Behind a turning stirring disc lies a greased gear train. Its housing keeps food out and carries a removable splash ring. Let z run back from the disc's face.

- Hub: 42 mm nose, shoulder at z 29, three M3 threads at radius 24, at 30°, 150° and 270°.
- Disc seal: a soft lip that wipes a rim at radius 72, z 6.5.
- Gears: up to radius 68, z 26.
- Splash ring: its collar has radii 73 to 76 and runs from z 11.1 to 26.4. The ring's flat back runs on from the collar to radius 80. Two opposite notches, 16 mm wide, go through the ring and reach out to radius 82. It is pushed on from the front and turned 90° by hand to stops of its own; ramps beside the notches, 1 mm deep, draw it back as it turns. It must then stay put, and let go at about 2 N m.
- A flat position switch, 10 × 14 mm, is glued on the back, 56 mm from the axis.

Hot steam, and wet cleaning with the ring off. 3,000 a year.

The part is a dish with a smooth sealing rim, ring supports and a catch, which one moulding can hold. I choose PA6-GF30, stiff when warm, with a 2.5 mm flange and a side wall that its draft thickens from 2.4 mm at the rim to 3 mm at the flange.

Two lugs, 14 mm wide, stand out to radius 81 and pass the ring's notches. After the quarter turn the collar sits between their backs at z 11 and a flange at z 26.5, with 0.2 mm of play. Windows in the flange behind the lugs let the mould form their backs without slides.

The catch is part of the flange. A slot over 44° frees a strip 6.2 mm wide and about 59 mm long, held at both ends. A bump on it, 0.8 mm high with 25° ramps, drops into one of the ring's notches. The bump first pushes the ring through its 0.2 mm of play, so the strip has to give 0.6 mm at most. At 6 GPa that takes about 27 N. With friction on the ramp that is some 22 N at radius 77, or 1.7 N m. The ring's drag on the lugs adds about 0.5 N m, which makes about 2 N m in all.

The 42.1 mm bore centres the dish on the hub, so the seal's lip runs true on the rim.

The part in CadQuery (millimetres):

```python
"""Head housing. A slot frees part of the flange as a spring; its ramped bump drops into a notch of the ring, and lets go at about 2 N m."""

import math
import cadquery as cq

WALL, DRAFT = 2.5, 1
CASE_R, CASE_Z, CASE_FLANGE, LUG_R, LUG_W, LUG_Z = 72, (6.5, 29), 80, 81, 14, 11
CASE_SCREW_R, CASE_SCREW_TURNS = 24, (30, 150, 270)
HUB_NOSE = 42
DETENT_HIGH, DETENT_RAMP, DETENT_WIDE, BRIDGE_SWEEP, BRIDGE_SLOT = 0.8, 25, 14.4, 44, 1.5
CLEAR = {3: 3.4, 4: 4.5, 5: 5.5, 6: 6.6, 8: 9}


def lug_windows():
    """The openings behind the two lugs, through which the mould forms their backs."""
    low, high = CASE_R - 0.1, CASE_R - 0.45
    window = (
        cq.Workplane("XY", origin=(0, 0, LUG_Z))
        .moveTo((low + 100) / 2, 0)
        .rect(100 - low, LUG_W + 0.4)
        .workplane(offset=CASE_Z[1] + 1 - LUG_Z)
        .moveTo((high + 100) / 2, 0)
        .rect(100 - high, LUG_W + 1.2)
        .loft(ruled=True)
    )
    return window, window.mirror("YZ")


front, back = CASE_Z
face, half, run = back - WALL, DETENT_WIDE / 2, DETENT_HIGH / math.tan(math.radians(DETENT_RAMP))

slot = (
    cq.Workplane("XZ")
    .moveTo(CASE_R + 0.3 + BRIDGE_SLOT / 2, (face + back) / 2)
    .rect(BRIDGE_SLOT, WALL)
    .revolve(BRIDGE_SWEEP, (0, 0), (0, 1))
    .rotate((0, 0, 0), (0, 0, 1), 270 - BRIDGE_SWEEP / 2)
)

housing = (
    cq.Workplane("XZ")
    .polyline([
        (CASE_R - WALL + 0.1, front), (CASE_R, front), (CASE_R + 0.3, face), (CASE_FLANGE, face), (CASE_FLANGE, back),
        (HUB_NOSE / 2 + 0.05, back), (HUB_NOSE / 2 + 0.05, face), (CASE_R - WALL - 0.2, face),
    ])
    .close()
    .revolve(360, (0, 0), (0, 1))
    .edges("%CIRCLE")
    .edges(cq.selectors.RadiusNthSelector(1))  # inner corner of wall and flange
    .fillet(1.5)
)

lug_middle = (CASE_R - 1 + LUG_R) / 2
lug_sketch = (
    cq.Sketch()
    .push([(-lug_middle, 0), (lug_middle, 0)])
    .rect(LUG_R - CASE_R + 1, LUG_W)
    .reset()
    .vertices()
    .fillet(1)
)
lugs = cq.Workplane("XY", origin=(0, 0, front)).placeSketch(lug_sketch).extrude(LUG_Z - front, taper=-DRAFT)
housing = housing.union(lugs)
for window in lug_windows():
    housing = housing.cut(window)
housing = housing.cut(slot)

bump = (
    cq.Workplane("XZ", origin=(0, -CASE_R - 2, 0))
    .polyline([(-half, face), (run - half, face - DETENT_HIGH), (half - run, face - DETENT_HIGH), (half, face)])
    .close()
    .extrude(CASE_FLANGE - 0.6 - CASE_R - 2)
)
screw_holes = (
    cq.Workplane("XY", origin=(0, 0, face))
    .polarArray(CASE_SCREW_R, CASE_SCREW_TURNS[0], 360, len(CASE_SCREW_TURNS))
    .circle(CLEAR[3] / 2)
    .extrude(WALL)
)
housing = housing.union(bump).cut(screw_holes)

result = housing
```
